Design the piston that turns a gripper by 90°. It is driven by air from either end and moves a pinion with its own teeth.

Datum: the cylinder's axis, at the middle of its length.
- Cylinder: 12 mm bore in bare aluminium 6061-T6, 66 mm between flat end plates. The piston's travel ends on these plates. The air enters at the middle of each, through a recess 9 mm across and 0.5 mm deep, which lets it under the piston's end at the stop.
- Pinion: 18 teeth, module 1, 20° pressure angle, 14 mm wide, its axis 12 mm to the side of the cylinder's and square to it.
- The pinion's bore opens into the cylinder for 8.6 mm to each side of the middle. No seal may run over this opening.
- Air: 0.5 MPa, up to 0.7, unlubricated. Lip seals 12 × 7 × 2.55 are in stock.
- Force: up to 79 N, reversed at every cycle of the press, on several shifts.
- The piston can't be greased again without taking the drive apart.
- 600 a year.

A quarter turn of an 18-tooth pinion needs 9 × π/2 = 14.1 mm of travel. Taken from 66 mm, that leaves a piston 51.9 mm long, and its ends are the stops.

It is turned from quenched and tempered 42CrMo4 to 11.8 mm. A flat 31.2 mm long is then milled 4 mm from the axis and nine tooth gaps are cut into it. The pitch line lies 3 mm from the axis, where the pinion's 9 mm radius meets it. At the flat the teeth are 8.7 mm wide. With 79 N on module 1 the tooth stress is about 30 MPa, so the steel is chosen for wear.

A lip seal sits near each end, 21.9 mm from the middle, in a 3 mm groove. At the end of the stroke the groove's inner edge is still 13.4 mm from the pinion's centre line, well outside the 8.6 mm opening. The gaps are cut 0.1 mm wide of the nominal for backlash.

The teeth press the piston against the aluminium bore with up to 79 × tan 20° = 29 N at every stroke. With no guide but its own steel, and without fresh grease, it would score the surface that the seals run on. So a split wear ring of PTFE, 2.5 mm wide and 1.55 mm thick, sits 18 mm to each side of the middle, in a 2.7 mm groove with a floor of 8.9 mm diameter. The rings stand 0.1 mm proud of the steel and keep it off the bore. Their filler is carbon, as glass would wear the aluminium.

At the end of the stroke the ring's groove is still 9.6 mm from the pinion's centre line, so the rings don't run over the opening either. Only at assembly do both come over it, as the piston is pushed on until its far seal can be fitted from outside, so both splits are turned away from the pinion. The flat ends 1 mm short of these grooves, and still clears the tips of the pinion's teeth by 0.6 mm at the stops.

The model, in FreeCAD:

```python
"""Rack piston."""

import math
import FreeCAD as App
import Part
from FreeCAD import Vector

WRIST = 90
WRIST_HALF_L = 33
MODULE = 1
PINION_TEETH = 18
BACKLASH = 0.1
RACK_X, RACK_BORE = 12, 12
PITCH_R = MODULE * PINION_TEETH / 2
RACK_TRAVEL = PITCH_R * math.radians(WRIST)
RACK_L = 2 * WRIST_HALF_L - RACK_TRAVEL
RACK_FLAT = 31.2  # clears the pinion's tips at both stops, and ends short of the wear rings
RACK_LIP = (7, RACK_BORE, 2.55)
RACK_WEAR_RING, RACK_WEAR_AT = (8.9, 2.5), 18  # split PTFE rings, 1.55 thick: bore and width; distance from the middle


def polygon_face(points, y=0):
    """A face parallel to the XZ plane from (x, z) points."""
    corners = [Vector(x, y, z) for x, z in points]
    return Part.Face(Part.makePolygon(corners + corners[:1]))


def turned(profile):
    """A body of revolution from (radius, height) points."""
    return polygon_face(profile).revolve(Vector(0, 0, 0), Vector(0, 0, 1), 360)


def groove(r, middle, floor, width):
    return [(r, middle - width / 2), (floor, middle - width / 2), (floor, middle + width / 2), (r, middle + width / 2)]


def lip_groove(r, middle, seal):
    """On a piston: the seal lies free in it, on a floor of the size of its bore."""
    return groove(r, middle, seal[0] / 2, math.ceil(2 * seal[2]) / 2)


RACK_SEAL, RACK_PITCH_X = RACK_L / 2 - 4, PITCH_R - RACK_X
RACK_GAPS = [k * math.pi * MODULE for k in range(-4, 5)]

r, end, lean = RACK_BORE / 2 - 0.1, RACK_L / 2, math.tan(math.radians(20))  # the wear rings keep the steel off the bore
wear_grooves = [p for s in (-1, 1) for p in groove(r, s * RACK_WEAR_AT, RACK_WEAR_RING[0] / 2, RACK_WEAR_RING[1] + 0.2)]
part = turned([(0, -end), (r - 0.5, -end), (r, 0.5 - end), *lip_groove(r, -RACK_SEAL, RACK_LIP), *wear_grooves, *lip_groove(r, RACK_SEAL, RACK_LIP), (r, end - 0.5), (r - 0.5, end), (0, end)])
part = part.cut(Part.makeBox(RACK_PITCH_X - MODULE + r + 1, 2 * r, RACK_FLAT, Vector(-r - 1, -r, -RACK_FLAT / 2)))

half = math.pi * MODULE / 4 + BACKLASH / 2
tip, root = -1.1 * MODULE, 1.25 * MODULE
gap = [(tip, tip * lean - half), (root, root * lean - half), (root, half - root * lean), (tip, half - tip * lean)]
for z in RACK_GAPS:
    profile = polygon_face([(RACK_PITCH_X + u, z + v) for u, v in gap], -r - 1)
    part = part.cut(profile.extrude(Vector(0, 2 * (r + 1), 0)))

result = part
Part.show(result)
```
